- Closed, greased gear case in a robot's hull. It also carries the gearbox and motor, 8.2 kg together.
- Datum: drive shaft axis and the joint face to the cover; depths run inboard, x toward the pinion.
- Gear: 130 mm over its teeth, 2 to 27 deep; its hub, 56 across, runs on to 48 deep.
- Pinion: x 101.25, 82.5 across, same depths.
- Gearbox face: 57 deep at the pinion's axis; 90 pilot, 118 flange, eight M5 on 109.
- Cover: two 6 mm dowels at (66, ±38); four M8 screws at (−55, ±55) and (128, ±46), coming through cover and hull.
- Hull floor and rear wall: 74 and 77 mm from the shaft axis.
- The other track's motor: its axis is 101.25 mm from the shaft axis, square to x; its tail, 54 across, comes up to 27 deep.
- Peak: 4.9 kN between the gears, 180 N m at the gearbox.
- Four a year.

The gears' teeth press on each other with 4.9 kN, so one stiff piece should hold the gearbox and locate on the cover. I mill it from a block of 6061. At four a year a casting pattern would never be worth making, and the pilot bore and dowel holes are finished in one set-up.

Round the gear the room is 134 mm across, 2 mm clear of the teeth. A 5 mm wall brings the outside to a radius of 72 mm, which just passes the hull floor at 74 and the other motor's tail at 74.25. The floor of the case is 7 mm thick and has a 56.6 mm hole for the gear's hub.

Round the pinion the case is as wide as the gearbox flange. A boss 20 mm high reaches back to the gearbox, bored 90 mm right through, so the pinion can go in after the gearbox is screwed on. The 180 N m puts 180 / 0.0545 / 8 = 410 N on each M5 screw. The teeth press 42.5 mm from the gearbox face, so they also tilt the gearbox with 4.9 x 42.5 = 208 N m, which pulls up to 208 / (4 x 0.0545) = 950 N on a screw. Tightened to 7 kN, the screws hold both. Four rounded lugs take the M8 threads, 18 mm long.

CAD program (OpenSCAD, mm):

```openscad
// Motor bracket. The gear case, which also carries the gearbox.
// z runs outboard along the drive shaft from the hull's middle; the joint face to the cover lies at z = 176.

$fn = 96;
FINE = 240;  // facets of the large radii
eps = 0.01;

SIDES = [-1, 1];  // left, right
PITCH = [[2.5, 0.45], [3, 0.5], [4, 0.7], [5, 0.8], [6, 1], [8, 1.25], [10, 1.5]];  // metric coarse
HULL_Y = 190;
SIDE_T = 6;
HULL_IN = HULL_Y - SIDE_T;
MODULE = 2.5;
PINION_Z = 31;
GEAR_Z = 50;
CENTRES = MODULE * (PINION_Z + GEAR_Z) / 2;
GEAR_HUB_D = 56;
GEARBOX_Y = 119;
GEARBOX_FLANGE = [118, 8];
GEARBOX_PILOT = 90;
GEARBOX_PCD = 109;

// round the gear; round the pinion it is as wide as the gearbox's flange
CASE_Y = [139, 176];
CASE_FLOOR = 146;
CASE_R = 72;
CASE_ROOM = 67;
LUG_R = 9;
CASE_BLEND = 11;

// from the drive shaft toward the motor, and to both sides
CASE_LUGS = [[-55, 55], [128, 46]];
CASE_DOWELS = [66, 38];
CASE_DOWEL = [6, 16];

a = CASE_Y[0];
b = CASE_Y[1];

module bracket_screws() {
    for (lug = CASE_LUGS, s = SIDES)
        translate([lug[0], s * lug[1], HULL_Y]) children();
}

module dowel_holes() {
    for (s = SIDES)
        translate([CASE_DOWELS[0], s * CASE_DOWELS[1], HULL_IN]) children();
}

module gearbox_screws() {
    translate([CENTRES, 0, GEARBOX_Y - GEARBOX_FLANGE[1]])
        for (k = [0:7])
            rotate([0, 0, 22.5 + 360 * k / 8])
                translate([GEARBOX_PCD / 2, 0, 0])
                    rotate([180, 0, 0]) children();
}

// Blind thread that begins start below its place, with the tap drill's hole and point under it.
module tapped(d, start, length) {
    pitch = lookup(d, PITCH);
    core = (d - pitch) / 2;
    end = start + length + 2.5 * pitch;
    rotate_extrude()
        polygon([
            [0, -start + eps],
            [d / 2, -start + eps],
            [d / 2, -start - length],
            [core, -start - length],
            [core, -end],
            [0, -end - 0.6 * core]
        ]);
}

// The gear case, seen along the drive shaft.
module case_outline() {
    offset(r = -CASE_BLEND, $fn = FINE)
        offset(delta = CASE_BLEND)
            union() {
                circle(r = CASE_R, $fn = FINE);
                translate([CENTRES, 0]) circle(d = GEARBOX_FLANGE[0], $fn = FINE);
                for (lug = CASE_LUGS, s = SIDES)
                    translate([lug[0], s * lug[1]]) circle(r = LUG_R);
            }
}

difference() {
    union() {
        translate([0, 0, a]) linear_extrude(height = b - a) case_outline();
        translate([CENTRES, 0, GEARBOX_Y])
            cylinder(d = GEARBOX_FLANGE[0], h = a - GEARBOX_Y, $fn = FINE);
    }
    translate([0, 0, CASE_FLOOR])
        cylinder(r = CASE_ROOM, h = b - CASE_FLOOR + eps, $fn = FINE);
    translate([0, 0, a - eps])
        cylinder(d = GEAR_HUB_D + 0.6, h = b - a + 2 * eps, $fn = FINE);
    translate([CENTRES, 0, GEARBOX_Y - eps])
        cylinder(d = GEARBOX_PILOT, h = b - GEARBOX_Y + 2 * eps, $fn = FINE);
    bracket_screws() tapped(8, HULL_Y - b, 18);
    gearbox_screws() tapped(5, GEARBOX_FLANGE[1], 14);
    dowel_holes()
        translate([0, 0, -CASE_DOWEL[1] - 3])
            cylinder(d = CASE_DOWEL[0], h = CASE_DOWEL[1] + 3);
}
```
